A coloured rim frames the face of a toy robot and holds its curved window in place. Origin at the head's centre, face toward −y, z up, mm.

- It sits in an oval recess, 100.4 × 68.4, with a flat floor at y −29.
- The floor is 2.2 thick and has 2.2 holes at (x, z) ±34.6, ±23.3, reachable from behind.
- The head's skin round it is an egg with half axes 61.5 in x, 56 in y, 56 up and 49 down.
- Window: about 95.6 × 63.4. Four tabs, 14 wide, stand out to ovals of 97.3 × 65.3 at top, bottom and sides. Their fronts lie 0.85 below the skin.
- A black mask, 95.6 × 63.6 at its foot, stands on the floor inside the rim and backs the window's edge, about 0.05 behind it.
- A child prising at the rim with 90 N must not free it or the window.
- Annual quantity 50,000; never opened in service.

Nothing here has to come apart again, so the rim carries four 1.8 mm studs that pass through the floor and are melted over into heads 3.2 mm across. That needs no screws in a band only 2 mm wide. Shared evenly, 90 N over four studs of about 2.4 mm² is 9 MPa. Prising beside one stud could put nearly all of it there, about 37 MPa, which is close to what ABS bears and must be tested.

It is injection moulded in coloured ABS with a flat back and a front that follows the egg, 0.4 mm proud of it. The band therefore grows much deeper at the top than at the sides.

Behind the front edge, four pockets take the window's tabs with 0.2 mm of play at each side. The lip left over them is 1.2 mm thick and ends 0.05 mm in front of the tabs, so the window is held without being clamped hard. The opening widens toward the back, which lets the core draw.

The model, in build123d:

```python
"""Bezel. The mint rim of the face, drawn as fitted: its studs pass through the head's floor and are melted over.

With staked = False it is drawn as moulded, with longer, straight studs.
"""

import math
from functools import cache
from build123d import *

WALL = 2.2
DRAFT = 0.6
SLOPE = math.tan(math.radians(DRAFT))
HEAD_X, HEAD_Y, HEAD_UP, HEAD_DOWN = 61.5, 56, 56, 49
CHIN_FULL, CHEEK = 1.9, 0.9  # the lower half is leaner than an ellipse under the face, and fuller toward the ears
FACE_X, FACE_Z, FACE_FLOOR = 50, 34, -29
BEZEL_W, BEZEL_PROUD, BEZEL_LIP = 2.2, 0.4, 1.2
STUD_D, STUD_HEAD_D, STUD_HEAD_T = 1.8, 3.2, 0.9  # the bezel's heat-staked studs
STUDS = [(x * (FACE_X - BEZEL_W / 2) / math.sqrt(2), z * (FACE_Z - BEZEL_W / 2) / math.sqrt(2)) for x in (-1, 1) for z in (-1, 1)]
VISOR_X = FACE_X - BEZEL_W - 0.15
VISOR_Z = FACE_Z - BEZEL_W - 0.15
TAB_W, TAB_OUT = 14, 1.0  # the visor's four tabs under the bezel


def across(y):
    """The sketch plane (x, z) at y; it extrudes toward -y."""
    return Plane.XZ.offset(-y)


def cone(x, z, d0, y0, d1, y1):
    return Solid.make_cone(d0 / 2, d1 / 2, abs(y1 - y0), Plane((x, y0, z), x_dir=(0, 0, 1), z_dir=(0, y1 - y0, 0)))


def block(x0, x1, z0, z1, tip, root):
    """A rib or core along y, of these sizes at its tip, with draft toward its root."""
    more = SLOPE * abs(root - tip)
    with BuildPart() as rib:
        with BuildSketch(Plane.YZ.offset(min(x0, x1) - 5)):
            Polygon((tip, z0), (root, z0 - more), (root, z1 + more), (tip, z1), align=None)
        extrude(amount=abs(x1 - x0) + 10, dir=(1, 0, 0))
        with BuildSketch(Plane.XY.offset(z0 - 5)):
            Polygon((min(x0, x1), tip), (min(x0, x1) - more, root), (max(x0, x1) + more, root), (max(x0, x1), tip), align=None)
        extrude(amount=z1 - z0 + 10, dir=(0, 0, 1), mode=Mode.INTERSECT)
    return rib.part


def oval(x, z, y0, y1, grow):
    """An elliptic prism of these half axes at y0; grow is its draft toward y1: 1 wider, -1 narrower, 0 none."""
    more = grow * SLOPE * abs(y1 - y0)
    with BuildPart() as prism:
        with BuildSketch(across(y0)):
            Ellipse(x, z)
        with BuildSketch(across(y1)):
            Ellipse(x + more, z + more)
        loft(ruled=True)
    return prism.part


def egg(r, up, down, degrees, full=2):
    """A point of an egg's outline, so many degrees above its widest place; full is 2 for an elliptic lower half."""
    c, s = math.cos(math.radians(degrees)), math.sin(math.radians(degrees))
    if s >= 0:
        return r * c, up * s
    swell = (abs(c) ** full + abs(s) ** full) ** (-1 / full)
    return r * c * swell, down * s * swell


@cache
def skull(depth):
    """The head's egg, from ear to ear."""
    with BuildPart() as body:
        for station in range(-78, 79, 12):
            size = math.cos(math.radians(station))
            with BuildSketch(Plane.YZ.offset((HEAD_X - depth) * math.sin(math.radians(station)))):
                with BuildLine():
                    radii = size * (HEAD_Y - depth), size * (HEAD_UP - depth), size ** CHEEK * (HEAD_DOWN - depth)
                    Spline([egg(*radii, a, CHIN_FULL) for a in range(0, 360, 15)], periodic=True)
                make_face()
        loft()
    return body.part


def tab_zones(play):
    """Where the visor's tabs lie: a cross, with draft toward the back."""
    half = TAB_W / 2 + play
    return block(-half, half, -60, 60, -50, FACE_FLOOR + 1).fuse(block(-60, 60, -half, half, -50, FACE_FLOOR + 1))


def bezel_pockets(more=0):
    """The pockets for the visor's tabs, behind the bezel's lip."""
    room = oval(VISOR_X + TAB_OUT + 0.25 + more, VISOR_Z + TAB_OUT + 0.25 + more, FACE_FLOOR + 1, -50, -1)
    return room & tab_zones(0.2 + more) & skull(BEZEL_LIP - BEZEL_PROUD - more)


staked = True

with BuildPart() as bezel:
    add(oval(FACE_X, FACE_Z, FACE_FLOOR, -50, -1))
    add(skull(-BEZEL_PROUD), mode=Mode.INTERSECT)
    add(oval(FACE_X - BEZEL_W, FACE_Z - BEZEL_W, -50, FACE_FLOOR + 1, 1), mode=Mode.SUBTRACT)
    add(bezel_pockets(), mode=Mode.SUBTRACT)
    tip = FACE_FLOOR + WALL + (0 if staked else STUD_HEAD_T * (STUD_HEAD_D / (STUD_D - 0.08)) ** 2)
    add([cone(x, z, STUD_D, FACE_FLOOR, STUD_D - 2 * SLOPE * (tip - FACE_FLOOR), tip) for x, z in STUDS])
    if staked:
        with BuildSketch(across(FACE_FLOOR + WALL)):
            with Locations(STUDS):
                Circle(STUD_HEAD_D / 2)
        extrude(amount=-STUD_HEAD_T)

result = bezel.part
```
